The right-hand end of a shaker's housing is still open. The part that closes it also ties the housing to the base. Coordinates are y to the back and z up from the bench; x is from the machine's middle.

1. It closes the end of a 1.2 mm steel skin at x = 82.8. The skin's outside runs up the back at y = 87 and along the deck at z = 106 to y = -102. From there it falls 20° to the nose at y = -194, and ends along z = 11. Outside radii are 3 (back), 12 (brow), 19 (nose) and 46 (chin).
2. The skin's lower lip reaches back to y = -148.
3. The base plate's top is at z = 11. M4 screws come up through its 5 mm holes at x = 76, y = -112, -35 and 42.
4. The outer face is at x = 84 and is touched and wiped.
5. The joint to the skin must be tight and smooth.

Yearly need: 2,000.

A flat plate with the skin's own outline covers the skin's end, and an outside weld closes the seam. Using the same 1.2 mm steel DC01 as the skin suits the weld. The outer edge along the seam is then ground to a 1 mm radius, smooth to wipe.

The base screws need threads inside a closed box. Loose brackets would be extra parts to place and weld, so the plate's lower edge is folded in as a flange 15 mm wide. It carries three 5.4 mm holes for M4 clinch nuts, 8 mm in from the outer face, which leaves 7 mm from each centre to the flange's edge.

The flange runs from y = -141 to 82.5. It starts 7 mm behind the skin's lip and stops 3.3 mm short of the back wall, so it fouls neither. A relief 1.5 mm wide and 3 mm high at each end lets the bend finish without tearing the outline. A rear relief that ran out to the plate's back edge would leave the lowest 3 mm of the back wall's end bare, and the joint neither tight nor smooth there. So the rear relief ends at y = 84, and the 3 mm of plate behind it stay flat as a tongue. This covers the wall's 1.2 mm end down to z = 11, and the seam is welded and ground over its full height. Both reliefs stay open at the plate's lower edge, clear of the joint. The inside bend radius is one thickness.

The part in CadQuery (millimetres):

```python
"""Right side. Lying flat, its outer face on z = 0."""

import math
import cadquery as cq

CLINCH = {4: (5.4, 7.9), 5: (6.4, 8.7)}  # clinch nuts: shank, body
WIDTH, SHEET = 168, 1.2
NOSE_Y, BROW_Y, BACK_Y = -194, -102, 87
BOTTOM_Z, DECK_Z, SLOPE = 11, 106, 20
BACK_R, BROW_R, NOSE_R, CHIN_R, SEAM_R = 3, 12, 19, 46, 1
NOSE_Z = DECK_Z - (BROW_Y - NOSE_Y) * math.tan(math.radians(SLOPE))
LIP_Y = NOSE_Y + CHIN_R  # the skin's lower lip ends here
FLANGE_W, FLANGE_Y, RELIEF = 15, (LIP_Y + 7, BACK_Y - 4.5), (1.5, 3)  # foot flange of a side
CASE_SCREW_X, CASE_SCREW_YS = 76, (-112, -35, 42)


def housing_outline():
    """The housing from the side: y, z."""
    rounds = {(BACK_Y, DECK_Z): BACK_R, (BROW_Y, DECK_Z): BROW_R, (NOSE_Y, NOSE_Z): NOSE_R, (NOSE_Y, BOTTOM_Z): CHIN_R}
    start = (BACK_Y, BOTTOM_Z)
    outline = cq.Sketch().polygon([start, *rounds, start])
    for corner, radius in rounds.items():
        outline = outline.vertices(cq.selectors.NearestToPointSelector((*corner, 0))).fillet(radius).reset()
    return outline


outline = housing_outline()
flange = (
    cq.Workplane("YZ", origin=(FLANGE_Y[0], 0, 0))
    .moveTo(BOTTOM_Z + RELIEF[1], 0)
    .lineTo(BOTTOM_Z + 2 * SHEET, 0)
    .tangentArcPoint((BOTTOM_Z, -2 * SHEET), relative=False)
    .lineTo(BOTTOM_Z, -FLANGE_W)
    .lineTo(BOTTOM_Z + SHEET, -FLANGE_W)
    .lineTo(BOTTOM_Z + SHEET, -2 * SHEET)
    .tangentArcPoint((BOTTOM_Z + 2 * SHEET, -SHEET), relative=False)
    .lineTo(BOTTOM_Z + RELIEF[1], -SHEET)
    .close()
    .extrude(FLANGE_Y[1] - FLANGE_Y[0])
)
# behind the rear relief, a tongue of the plate covers the back wall's end
relief = cq.Workplane(origin=(FLANGE_Y[0] - RELIEF[0], BOTTOM_Z, -SHEET)).box(
    FLANGE_Y[1] - FLANGE_Y[0] + 2 * RELIEF[0], RELIEF[1], SHEET, centered=False
)
screw_holes = (
    cq.Workplane("XZ", origin=(0, BOTTOM_Z, 0))
    .pushPoints([(y, CASE_SCREW_X - WIDTH / 2) for y in CASE_SCREW_YS])
    .circle(CLINCH[4][0] / 2)
    .extrude(2 * SHEET, both=True)
)
side = (
    cq.Workplane()
    .placeSketch(outline)
    .extrude(-SHEET)
    .faces(">Z")
    .edges("not <Y")
    .fillet(SEAM_R)  # the seam is ground round after welding
    .cut(relief)
    .union(flange)
    .cut(screw_holes)
)

result = side
```
